- Decorative band round the rim of a child's carousel lamp. It hides the edge of the turning table and keeps small fingers out of the gap.
- Datum: the bowl's flat rim and its vertical axis.
- Bowl: rim from radius 54.5 to 56.5 mm; the wall below it is almost upright. Other parts begin 3 mm below the rim.
- Table: radius 52 mm, from 1 mm below the rim to 2.5 mm above it, with 0.26 mm of side play. It must never touch.
- Figures pass 15.7 mm above the rim.
- The lamp's roof has eight scallops, which the band should echo.
- The band must not come off at a 70 N pull. Dry rooms; gold colour.
- 100,000 a year.

The band has to hide the table, stay clear of it and locate itself on the bowl. It is moulded in ABS, painted gold and glued on. Its lower edge forms the mould's parting line, where the seam with the bowl hides it.

A skirt reaches 2.5 mm down inside the bowl, at 54.3 mm radius, and centres the band while the glue sets. Glue holds on both the skirt and the flat rim.

Eight low arches match the roof. Their valleys stand 4.5 mm above the rim, still 2 mm higher than the table, and their crowns 7 mm.

Inside, a ledge comes in to 53 mm radius. That leaves 1 mm to the table, almost four times its side play, yet too little for a finger.

The model, in FreeCAD:

```python
"""Bowl trim. Z is the bowl's axis, with Z = 0 at the ground under the lamp; the bowl's rim lies at Z = 58.5."""

from math import radians, tan
import FreeCAD as App
import Part
from FreeCAD import Vector

WALL = 2
GLUE_GAP = 0.15
SCALLOPS = 8
BOWL = [(18, 16), (30.5, 18.5), (39, 22.5), (47.5, 30), (52.5, 38.5), (55.5, 47.5), (56.5, 58.5)]
BOWL_R, RIM_Z = BOWL[-1]
VALLEY_Z = 63
ARCH_Z = 65.5
ARCH_R = 56
LEDGE_R = 53
LEDGE_Z = 60
SKIRT_Z = 56


def scalloped(cusp, middle, to, inner=44, outer=64):
    """A ring between a flat face and a scalloped one, with the middle of a scallop on X."""
    half = 180 / SCALLOPS
    sections = []
    for r in (inner, outer):
        w = r * tan(radians(half))
        start, end = Vector(r, -w, cusp), Vector(r, w, cusp)
        arc = Part.Arc(start, Vector(r, 0, middle), end).toShape()
        sides = Part.makePolygon([end, Vector(r, w, to), Vector(r, -w, to), start])
        sections.append(Part.Wire([arc] + sides.Edges))
    sector = Part.makeLoft(sections, True, True)
    return sector.multiFuse([
        sector.rotated(Vector(0, 0, 0), Vector(0, 0, 1), i * 360 / SCALLOPS)
        for i in range(1, SCALLOPS)
    ])


def make_bowl_trim():
    seat = BOWL_R - WALL - GLUE_GAP - 0.05
    # the band, a ledge inside it, and a skirt that locates it in the bowl
    profile = [
        (BOWL_R, RIM_Z),
        (ARCH_R, ARCH_Z + 0.5),
        (ARCH_R - 1.4, ARCH_Z + 0.5),
        (ARCH_R - 1.6, LEDGE_Z),
        (LEDGE_R, LEDGE_Z),
        (LEDGE_R + 0.1, SKIRT_Z),
        (seat, SKIRT_Z),
        (seat + 0.05, RIM_Z),
    ]
    outline = Part.makePolygon([Vector(r, 0, z) for r, z in profile + profile[:1]])
    trim = Part.Face(outline).revolve(Vector(0, 0, 0), Vector(0, 0, 1), 360)
    return trim.cut(scalloped(VALLEY_Z, ARCH_Z, ARCH_Z + 5))


result = make_bowl_trim()
Part.show(result)
```
